- Shuts a small cable box on a robot arm and squeezes the rubber grommets inside, so that they grip their cables and seal.
- The box's rim is 68 × 60 mm with 2 mm corners. Datum: its middle, x along the length.
- M3 threaded inserts, 6 mm long, lie in the rim's plane at x −14 and 30, y ±26. The shop uses M3 × 10 cap screws.
- A 1 mm gasket covers the whole rim.
- The grommets stand 0.3 mm proud. The rear ones lie between x −32 and −20, beyond the last screws.
- Oil mist and splash; opened for repairs.
- Two per robot, so 800 a year. The boxes are printed in black nylon.

The far end makes this more than a scrap of sheet. The lid reaches 20 mm past its last pair of screws, and just there it has to press down the rear grommets. A thin lid would lift and leak, so I make it 5 mm thick.

That also suits the screws: 10 mm less 5 of lid and 1 of gasket leaves 4 mm in the inserts.

It is a flat plate of 68 × 60 mm with four 3.4 mm holes. I print it from the same PA12 powder as the boxes. Lids fill gaps in a build that runs anyway, and they match in colour. The holes stand close to the edge, with 2.3 mm of material outside them. The upper rim has a 1 mm chamfer for the hands that open it, and the 5.5 mm screw heads just clear it.

CAD program (CadQuery, mm):

```python
"""Duct lid."""

import cadquery as cq

CLEAR = {3: 3.4, 4: 4.5, 5: 5.5, 6: 6.6, 8: 9, 10: 11, 12: 13.5, 16: 18}
GROMMET_LIP = 2
DUCT_BOX, DUCT_LID_T, DUCT_SCREWS, DUCT_INSERT = (68, 60, 39), 5, [(x, y) for x in (-14, 30) for y in (-26, 26)], (3, 4, 6)  # the insert: thread, outside, length


lid = (
    cq.Workplane("XY")
    .box(*DUCT_BOX[:2], DUCT_LID_T, centered=(True, True, False))
    .edges("|Z")
    .fillet(GROMMET_LIP)
    .faces(">Z")
    .chamfer(1)
    .cut(
        cq.Workplane("XY")
        .pushPoints(DUCT_SCREWS)
        .circle(CLEAR[DUCT_INSERT[0]] / 2)
        .extrude(DUCT_LID_T)
    )
)

result = lid
```
